Lower half of a thrown robot's sealed housing (IP65), 120 a year. Origin midway between the axles; x forward, y left, z up; mm.
- Upper half: joint z 17; 2 mm foam sealing cord in its groove, 1.9 wide and 2.1 deep; 18 M4, two at (−12, ±16, 25).
- Wheel hubs: x ±100, seats y ±105, 27 spigots, four M3 on 41.5 circles, 30° off horizontal.
- Drive plates, which align the hubs: undersides z −21, y ±71; M4 at x −79, −12, 79; dowels at −50, 23.
- Motors: 36 diameter, x 55, z 0, clamped at y ±42.
- Battery: 76×46.6, nose x 30, centre z −10, slides out aft; contacts 8×22.
- Tray: z −29, M3 at x 58.5, 97.5, y ±14.
- Cameras: nose, right tail, sides at x 2; lamps y ±58.
- Vents: 11 mm membranes, glued on at x 146.5, y ±21, z 0; 6 mm microphone behind the left one.
- Socket: M10, facing down at (−131.5, 77, −4).
- Handle: M4, x −146, y ±47, z 6.5.
- Bumper: M3, x 146.5, y ±38.5.
- Landing: 2 kN up per wheel, y ±132.5.

So many seats in one sealed shell call for a moulding, and the landing for a strong plastic: PA6-GF30, with 3 mm walls and 1% draft. The core pulls up from the joint; four slides form nose, flanks and tail.

The battery gets a closed well, so changing it never opens the sealed room. Only the contacts pass its end wall. A rib on its floor, 3 mm wide and 8 high, stops an upturned battery.

The hub holes are 27.3 mm, so the 27 mm spigots float and the drive plates align them. Each landing force acts 27.5 mm outside its hub seat: 2 kN x 27.5 mm = 55 N m, which bends the side wall off the floor. Ribs of 3 mm from the plates' feet at x 23 and 79 tie the two together and sweep up into the wall on radii of 6 and 12 mm.

Saddles carry the motors. A tongue on the rim lines up the halves. The socket sits in a notch, where its plug stays inside the outline.

The part in FreeCAD (millimetres):

```python
"""Lower hull."""

import math
import FreeCAD as App
import Part
from FreeCAD import Vector

AXLE_X = 100  # half the wheelbase, which is also the hub spacing of the stair tracks
SIDES = (1, -1)  # left, right
CORNERS = [(x, s) for x in (AXLE_X, -AXLE_X) for s in SIDES]  # front left, front right, rear left, rear right
HULL_ROWS = [
    (-149, 80, 50, 4), (-148, 84, 50, 12), (-144.5, 90, 51, 21.5), (-136, 96, 52, 29.5), (-122, 101, 53, 34),
    (-100, 103, 54, 36.5), (-70, 103, 55, 37), (-42, 102, 57, 37), (-28, 98, 59, 37), (-10, 87, 62, 37), (3, 86, 65, 37),
    (13, 88, 70, 37), (31, 104, 82, 37), (46, 105, 85, 37), (70, 105, 83, 37), (98, 104, 80, 36.5), (118, 103, 77, 34),
    (134, 98, 76, 29.5), (146, 90, 75, 22), (152, 82, 74, 12), (154, 78, 73, 4),
]
WALL = 3
CROWN, SHOULDER_FALL = 400, 0.007  # the deck falls by (y / CROWN)^2 of its height, a shoulder by this share a mm
SPLIT_Z = 17  # joint of the hull halves, above the axles' seals and the windows
DRAFT = 1 / 100
BAY_X, BAY_Y, BAY_EDGE_R = -25, 39, 2.5  # front wall and half width of the open bay between the pods
HANDLE_Z = 6.5
HANDLE_SCREW_Y, TAIL_CORNER = 47, (80.5, 26.5)  # the corner: where it starts, and its angle
CORD_PATH = [(144.3, 83.5), (138.2, 91), (127.5, 97.1), (119, 99.6), (80, 101.8), (32, 101.5), (18, 87.3), (9, 83), (-12.5, 83.5), (-27.5, 94.2),
             (-41, 98.4), (-70, 99.5), (-108, 99), (-126.5, 95.9), (-137, 89.5), (-141.6, 79), (-141.6, 42.5), (-22.7, 41.3)]
TONGUE_W = 1.3
TONGUE_H = 0.8
CORD_BEND = 4
RIM_LAND = 0.8  # of the lower rim, inside the cord's centre line; outside it has 2.2 or more
RIM_SCREWS = [(x, s * y, s * way) for x, y, way in
              [(140, 35, 0), (140, 77, 0), (71, 97.5, 90), (22.8, 86.2, 140), (-24.2, 86.7, 56), (-66, 95.2, 90), (-122.2, 92.4, 99), (-129.5, 46.6, -90)] for s in SIDES]
ROOF_SCREWS = [(-12, s * 16, SPLIT_Z + 8) for s in SIDES]
BUMPER_SCREW_Y = 38.5
BUMPER_SPIGOT_D = 7
HANDLE_SPIGOT_D = 8.4
SPIGOT_L = 2.5
COLUMN_D = 8.6
NOSE_RECESSES = [(0, 62), (58, 24), (-58, 24)]
RECESS_X = 146.5
WINDOW_D, WINDOW_T, APERTURE_D = 18, 1.5, 14.4
SIDE_CAMERA_X, SIDE_WINDOW_Y = 2, 84
TAIL_X, TAIL_Y = -146, 70  # seat of the rear window, in the right pod
NOTCH_CORNERS, NOTCH_WALL, SOCKET_AT = [(-129, 30), (-122.5, 69)], 2.5, (-131.5, 77, -4)
VENT_Y = 21
MIC_D = 6
MOTOR_X = 55
MOTOR_D = 36
SADDLE_Y = 42
CLAMP_W = 7
CLAMP_SPAN = 23
CARRIER_Y = 66
CARRIER_T = 10
CARRIER_H = 42
CARRIER_SCREWS = (-79, -12, 79)
CARRIER_DOWELS = (-50, 23)
KNEES = [(CARRIER_DOWELS[1], 82.5, 6), (CARRIER_SCREWS[2], 99, 12)]  # the hull's ribs at the front feet: x, and outer y and radius of the sweep
TOWER_Y = 94
HUB_Y = 105
HUB_HOLE = 27.3
HUB_PCD, HUB_ANGLES, HUB_PAD_T = 41.5, (30, 150, 210, 330), 8
HUB_HOLES = [(HUB_PCD / 2 * math.cos(math.radians(a)), HUB_PCD / 2 * math.sin(math.radians(a))) for a in HUB_ANGLES]
WELL_X, WELL_Y, WELL_FLOOR, WELL_ROOF = 33, 38.2, -33.4, 13.6  # at its inner end
BATTERY_H = 46.6
BATTERY_Z = WELL_FLOOR + BATTERY_H / 2
CONTACT_SIZE = (8, 22)
KEY_Y, KEY_L, KEY_W, KEY_H = 18, 11, 3, 8  # a rib in the well stops an upturned battery 8 short of the contacts
MOUTH_CHAMFER = (5, 1.5)
BOARD_T = 1.6
TRAY_X = 79.5
TRAY_Z = -29
TRAY_HOLES = [(x, s * 14) for x in (-21, 18) for s in SIDES]
LAMP_X, LAMP_SIZE = 138, (27, 32)  # the board is the LEDs' heat sink
CAMERA_EAR = 12
CAMERA_EAR_W = 6
CAMERA_EAR_T = 2
FRONT_CAMERA_X, REAR_CAMERA_X, SLOT_PLAY, SLOT_POST_Z, SLOT_CHEEK = 133, -130, 0.1, 2.5, 1.6
PORT_THREAD = 10

UP = Vector(0, 0, 1)
DOWN = Vector(0, 0, -1)
FORE = Vector(1, 0, 0)
AFT = Vector(-1, 0, 0)
LEFT = Vector(0, 1, 0)
FAR, HULL_DEPTH = 200, 60  # clear of the hull in every direction, and through one half of it


def rod(d, start, way, length):
    """A round boss or bore."""
    return Part.makeCylinder(d / 2, length, Vector(start), Vector(way))


def block(xs, ys, zs):
    """A wall, rib or pocket between two values on each axis."""
    return Part.makeBox(*(abs(b - a) for a, b in (xs, ys, zs)), Vector(min(xs), min(ys), min(zs)))


def prism(points, way):
    """The polygon through points, extruded along way."""
    return Part.Face(Part.makePolygon(points + points[:1])).extrude(way)


def polar(radius, degrees):
    return Vector(radius * math.cos(math.radians(degrees)), radius * math.sin(math.radians(degrees)), 0)


def post(d, tip, way=DOWN, length=HULL_DEPTH):
    """A round boss or core pin that grows from its tip by the draft."""
    return Part.makeCone(d / 2, d / 2 + DRAFT * length, length, Vector(tip), Vector(way))


def core_pin(d, top, depth=HULL_DEPTH):
    """A hole that is parallel where an insert or dowel sits, and drafted below."""
    below = Part.makeCone(d / 2, d / 2 - DRAFT * (depth - 6), depth - 6, Vector(top) + DOWN * 6, DOWN)
    return rod(d, top, DOWN, 6).fuse(below)


def rib(tip, length, width, way=DOWN):
    """A rib or core that grows by the draft from the middle of its tip."""
    across, grow = LEFT if way[0] else FORE, DRAFT * HULL_DEPTH
    x, z = length / 2, width / 2
    wedge = Part.makeWedge(-x, 0, -z, -z - grow, -x - grow, x, HULL_DEPTH, z, z + grow, x + grow)
    wedge.Placement = App.Placement(Vector(tip), App.Rotation(across, way, across.cross(way), "XYZ"))
    return wedge


def hull_stations(count=57):
    """HULL_ROWS at even steps, on curves that never overshoot them."""
    rows = HULL_ROWS
    steps = [math.hypot(b[0] - a[0], b[3] - a[3]) for a, b in zip(rows, rows[1:])]
    rates = [[(v - u) / h for u, v in zip(a, b)] for a, b, h in zip(rows, rows[1:], steps)]
    slopes = [rates[0], *([2 * p * q / (p + q) if p * q > 0 else 0 for p, q in zip(a, b)] for a, b in zip(rates, rates[1:])), rates[-1]]
    stations = []
    for i in range(count):
        s, k = i * sum(steps) / (count - 1), 0
        while k < len(steps) - 1 and s > steps[k]:
            s, k = s - steps[k], k + 1
        t, h = s / steps[k], steps[k]
        stations.append([(1 + 2 * t) * (1 - t) ** 2 * a + t * (1 - t) ** 2 * h * p + t * t * (3 - 2 * t) * b + t * t * (t - 1) * h * q
                         for a, b, p, q in zip(rows[k], rows[k + 1], slopes[k], slopes[k + 1])])
    return stations


def bezier(points):
    curve = Part.BezierCurve()
    curve.setPoles(points)
    return curve.toShape()


def hull_section(x, width, crease, height):
    """Crowned deck and belly, which break at the creases into full shoulders."""
    edge, run = height * (1 - (crease / CROWN) ** 2), width - crease
    shoulder = [(crease, edge), (crease + 0.9 * run, edge * (1 - SHOULDER_FALL * min(run, 24))), (width, 0.85 * edge), (width, 0)]
    deck, belly = [bezier([Vector(x, -crease, v * edge), Vector(x, 0, v * (2 * height - edge)), Vector(x, crease, v * edge)]) for v in SIDES]
    left_top, left_low, right_low, right_top = [bezier([Vector(x, u * y, v * z) for y, z in shoulder])
                                                for u, v in ((1, 1), (1, -1), (-1, -1), (-1, 1))]
    return Part.Wire([deck, left_top, left_low, belly, right_low, right_top])


def hull_loft(wall=0):
    """The hull's outer body, or with a wall the room inside it."""
    rows, sections = hull_stations(), []
    for k, (x, width, crease, height) in enumerate(rows):
        dx, dw, _, dh = (b - a for a, b in zip(rows[max(k - 1, 0)], rows[min(k + 1, len(rows) - 1)]))
        step = math.hypot(dx, dh)
        sections.append(hull_section(x + wall * dh / step, width - wall * math.hypot(1, dw / step), crease - wall, height - wall * dx / step))
    return Part.makeLoft(sections, True, False, False, 8)


def hull_skin():
    """The outer body of the lower half. The bay opens toward the tail."""
    # flat seats for bumper and handle
    corner = Vector(TAIL_X, TAIL_CORNER[0], 0) + polar(HULL_DEPTH, 90 - TAIL_CORNER[1])
    left = [(RECESS_X, FAR), (corner.x, corner.y), (TAIL_X, TAIL_CORNER[0])]
    seats = prism([Vector(x, s * y, -HULL_DEPTH) for s in SIDES for x, y in left[::s]], UP * (2 * HULL_DEPTH))
    left = [(BAY_X, BAY_Y), (BAY_X - FAR, BAY_Y + DRAFT * FAR)]
    bay = prism([Vector(x, s * y, -HULL_DEPTH) for s in SIDES for x, y in left[::s]], UP * (2 * HULL_DEPTH))
    skin = hull_loft().common(seats).cut(bay)
    skin = skin.makeFillet(BAY_EDGE_R, [e for e in skin.Edges if abs(abs(e.CenterOfMass.y) - BAY_Y) < 2 and e.Length > 100])
    return skin.common(block((-FAR, FAR), (-FAR, FAR), (-FAR, SPLIT_Z)))


def cord_wire(grow=0, z=SPLIT_Z):
    """The sealing cord's centre line, grown all round."""
    path = [Vector(x, y, z) for x, y in CORD_PATH] + [Vector(x, -y, z) for x, y in reversed(CORD_PATH)]
    bends = []
    for before, corner, after in zip(path[-1:] + path[:-1], path, path[1:] + path[:1]):
        a, b = (corner - before).normalize(), (after - corner).normalize()
        out_a, out_b = a.cross(UP), b.cross(UP)
        middle = (out_a + out_b).normalize()
        radius = math.copysign(CORD_BEND, a.cross(b).z)  # negative where the path bends outward
        centre = corner - middle * (radius / middle.dot(out_a))
        bends.append([centre + out * (radius + grow) for out in (out_a, middle, out_b)])
    edges = []
    for bend, following in zip(bends, bends[1:] + bends[:1]):
        edges += [Part.Arc(*bend).toShape(), Part.LineSegment(bend[2], following[0]).toShape()]
    return Part.Wire(edges)


def cord_band(width, height):
    """A tongue along the sealing cord."""
    outer, inner = [Part.Face(cord_wire(s * width / 2)).extrude(UP * height) for s in SIDES]
    return outer.cut(inner)


def hull_room():
    """The room in the lower half: drafted walls from the rim to the floor."""
    reach = hull_loft(WALL).fuse(block((-FAR, FAR), (-FAR, FAR), (-5, FAR)))
    walls = Part.makeLoft([cord_wire(-RIM_LAND), cord_wire(-RIM_LAND - DRAFT * HULL_DEPTH, SPLIT_Z - HULL_DEPTH)], True, True)
    return walls.common(reach)


WINDOWS = [*[((RECESS_X - WINDOW_T, y, 0), FORE) for y, _ in NOSE_RECESSES],
           *[((SIDE_CAMERA_X, s * SIDE_WINDOW_Y, 0), LEFT * s) for s in SIDES], ((TAIL_X, -TAIL_Y, 0), AFT)]
SLOTTED = [*[(x, y, CAMERA_EAR_T, 2 * CAMERA_EAR + CAMERA_EAR_W, CAMERA_EAR_W)
             for x, y in ((FRONT_CAMERA_X - CAMERA_EAR_T / 2, 0), (REAR_CAMERA_X + CAMERA_EAR_T / 2, -TAIL_Y))],
           *[(LAMP_X - BOARD_T / 2, y, BOARD_T, *LAMP_SIZE) for y, _ in NOSE_RECESSES[1:]]]
CARRIER_FEET = [(x, s * (CARRIER_Y + CARRIER_T / 2), -CARRIER_H / 2) for s in SIDES for x in CARRIER_SCREWS]
DOWEL_FEET = [(x, s * (CARRIER_Y + CARRIER_T / 2), -CARRIER_H / 2) for s in SIDES for x in CARRIER_DOWELS]
CLAMP_FEET = [(MOTOR_X + u * CLAMP_SPAN, s * SADDLE_Y, SPLIT_Z) for s in SIDES for u in SIDES]
TRAY_FEET = [(TRAY_X + u, v, TRAY_Z) for u, v in TRAY_HOLES]
HUB_FEET = [((x + u, s * HUB_Y, v), LEFT * s) for x, s in CORNERS for u, v in HUB_HOLES]
HANDLE_FEET = [(TAIL_X - SPIGOT_L, s * HANDLE_SCREW_Y, HANDLE_Z) for s in SIDES]
BUMPER_FEET = [(RECESS_X + SPIGOT_L, s * BUMPER_SCREW_Y, 0) for s in SIDES]


def notch(wall=0):
    """The notch for the payload plug, or with a wall what it takes from the hull's room."""
    return [rib((x - FAR / 2, y + FAR / 2, SOCKET_AT[2] + wall), FAR + 2 * wall, FAR + 2 * wall) for x, y in NOTCH_CORNERS]


def battery_well():
    """With the key on its floor, and a lead-in at its mouth."""
    (run, drop), floor = MOUTH_CHAMFER, WELL_FLOOR - DRAFT * (WELL_X - BAY_X)
    well = rib((WELL_X, 0, (WELL_FLOOR + WELL_ROOF) / 2), 2 * WELL_Y, WELL_ROOF - WELL_FLOOR, AFT)
    well = well.cut(rib((WELL_X - KEY_L, KEY_Y, WELL_FLOOR), KEY_W, 2 * KEY_H, FORE))
    lead_in = [(BAY_X - run, floor - 2 * drop), (BAY_X + 2 * run, floor + drop), (BAY_X - run, floor + drop)]
    return well.fuse(prism([Vector(x, -WELL_Y, z) for x, z in lead_in], LEFT * (2 * WELL_Y))).removeSplitter()


def knees(x, wall, radius):
    """Ribs from the carriers' front feet. They hold the side walls to the floor in a landing, and sweep up into them"""
    top, start = -CARRIER_H / 2 - 1, CARRIER_Y + CARRIER_T / 2
    sweep = block((-FAR, FAR), (-wall, wall), (top, top + HULL_DEPTH))
    sweep = sweep.makeFillet(radius, [e for e in sweep.Edges if e.BoundBox.XLength > FAR])
    return [rib((x, s * (start + HUB_Y) / 2, top + 2 * radius / 3), WALL, HUB_Y - start).cut(sweep) for s in SIDES]


def column(x, y, way):
    """A screw column, joined to the wall."""
    def slot(radius, z):
        a = Vector(x, y, z)
        b = a + polar(6, way)
        end, side = polar(radius, way), polar(radius, way + 90)
        return Part.Wire([Part.Arc(a + side, a - end, a - side).toShape(), Part.LineSegment(a - side, b - side).toShape(),
                          Part.Arc(b - side, b + end, b + side).toShape(), Part.LineSegment(b + side, a + side).toShape()])

    return Part.makeLoft([slot(COLUMN_D / 2 + DRAFT * HULL_DEPTH, SPLIT_Z - HULL_DEPTH), slot(COLUMN_D / 2, SPLIT_Z)], True, True)


def lower_body():
    """The lower half as cavity and slides shape it."""
    # bosses for hubs, handle and bumper, and on the well's roof
    bosses = [
        *[post(HUB_HOLE + 5, (x, s * HUB_Y, 0), LEFT * -s, HUB_PAD_T) for x, s in CORNERS],
        *[post(8.2, foot, way * -1, HUB_PAD_T) for foot, way in HUB_FEET],
        *[rod(HANDLE_SPIGOT_D, foot, FORE, SPIGOT_L) for foot in HANDLE_FEET], *[rod(BUMPER_SPIGOT_D, foot, AFT, SPIGOT_L) for foot in BUMPER_FEET],
        *[post(COLUMN_D, foot, DOWN, foot[2] - SPLIT_Z) for foot in ROOF_SCREWS],
    ]
    body = hull_skin().fuse([cord_band(TONGUE_W, TONGUE_H), *bosses]).removeSplitter()
    sink_r = HUB_HOLE / 2 + 0.65
    hubs = []
    for x, s in CORNERS:
        hubs.append(rod(HUB_HOLE, (x, s * HUB_Y, 0), LEFT * -s, HUB_Y - TOWER_Y))
        hubs.append(Part.makeCone(sink_r, 0, sink_r / math.tan(math.radians(30)), Vector(x, s * HUB_Y, 0), LEFT * -s))
    body = body.cut(hubs)
    hollows = [
        *[post(WINDOW_D + 0.5, seat, way, 6) for seat, way in WINDOWS],
        *[post(APERTURE_D, Vector(seat) - way * 8, way, 8) for seat, way in WINDOWS],
        battery_well(), *notch(),
        rib((WELL_X + 2 * WALL, 0, BATTERY_Z), CONTACT_SIZE[0] + 0.4, CONTACT_SIZE[1] + 0.4, AFT),
        *[rod(5, foot, FORE, 6.6) for foot in HANDLE_FEET], *[rod(4, foot, AFT, 4.6) for foot in BUMPER_FEET],  # for heat-set inserts
        *[rod(4, foot, way * -1, 5.6) for foot, way in HUB_FEET],
        *[post(3.3, (x, y, -10)) for x, y, _ in CLAMP_FEET],  # they core the saddles' posts from below
        *[post(MIC_D + 0.2, (RECESS_X - 6, s * VENT_Y, 0), FORE, 6) for s in SIDES],
    ]
    return body.cut(hollows).removeSplitter()


def lower_core():
    """The lower half's room less all that stands in it, then the pins of the upright holes"""
    room = hull_room().cut(notch(NOTCH_WALL))
    standing = [
        rib((0, 0, SPLIT_Z), 2 * (WELL_X + WALL), 2 * (WELL_Y + WALL)),  # battery well
        *[rib((MOTOR_X, s * SADDLE_Y, SPLIT_Z), 2 * CLAMP_SPAN, WALL) for s in SIDES],  # motor saddles
        *[rib((x, y, SPLIT_Z), 6, 13.2) for (x, y, z), _ in HUB_FEET if z > 0 and x > -AXLE_X],
        *[post(d, foot) for feet, d in ((CLAMP_FEET, 7.4), (CARRIER_FEET, COLUMN_D), (DOWEL_FEET, 8), (TRAY_FEET, 8)) for foot in feet],
        *[rib((x, y + math.copysign(20, y), z - 1), 2, 40) for x, y, z in CARRIER_FEET + DOWEL_FEET if x < 0],  # to the side walls
        *[k for knee in KNEES for k in knees(*knee)],
        *[rib((x, 0, -28), 2, 2 * CARRIER_Y + CARRIER_T) for x in (CARRIER_DOWELS[0], *CARRIER_SCREWS[:2])],  # across the floor
        *[rib((x, y + s * (width / 2 - 1), SLOT_POST_Z), t + 2 * SLOT_CHEEK, 6) for x, y, t, width, _ in SLOTTED for s in SIDES],  # slotted posts, and their webs
        *[rib((x + math.copysign(7, x), y + s * width / 2, 1), 14, 2) for x, y, _, width, _ in SLOTTED for s in SIDES],
        # the rear camera's inner post runs on into the screw column beside it, so that no fin of steel stands between them
        rib((REAR_CAMERA_X + CAMERA_EAR_T / 2, CAMERA_EAR + CAMERA_EAR_W - TAIL_Y, SLOT_POST_Z), CAMERA_EAR_T + 2 * SLOT_CHEEK, 5),
    ]
    core = room.cut(standing)
    core = core.fuse([rib((x, y, -height / 2), t + SLOT_PLAY, width + SLOT_PLAY, UP) for x, y, t, width, height in SLOTTED]).removeSplitter()
    core = core.cut([column(*screw) for screw in RIM_SCREWS])  # screw columns, joined to the walls
    # bed of the motors, with a lead-in
    r, y = MOTOR_D / 2, -SADDLE_Y - CLAMP_W
    a, b = Vector(MOTOR_X - r, y, 0), Vector(MOTOR_X + r, y, 0)
    c, d = Vector(MOTOR_X + r + 0.6, y, SPLIT_Z), Vector(MOTOR_X - r - 0.6, y, SPLIT_Z)
    outline = Part.Wire([Part.Arc(a, Vector(MOTOR_X, y, -r), b).toShape(), *Part.makePolygon([b, c, d, a]).Edges])
    core = core.fuse(Part.Face(outline).extrude(LEFT * (-2 * y))).removeSplitter()
    # they reach the floor
    rim_feet = [(x, y, SPLIT_Z) for x, y, _ in RIM_SCREWS]
    pins = [core_pin(d, foot).common(room) for feet, d in ((rim_feet + CARRIER_FEET, 5), (DOWEL_FEET, 3.2)) for foot in feet]
    return [max(core.Solids, key=lambda s: s.Volume), *[s for pin in pins for s in pin.Solids], *[core_pin(3.5, foot, 24) for foot in CLAMP_FEET],
            *[core_pin(5, foot, 8) for foot in ROOF_SCREWS], *[rod(4, foot, DOWN, 4.6) for foot in TRAY_FEET], post(PORT_THREAD + 0.3, SOCKET_AT, UP, WALL)]


body, core = lower_body(), lower_core()
result = body.cut(core).removeSplitter()
Part.show(result)
```
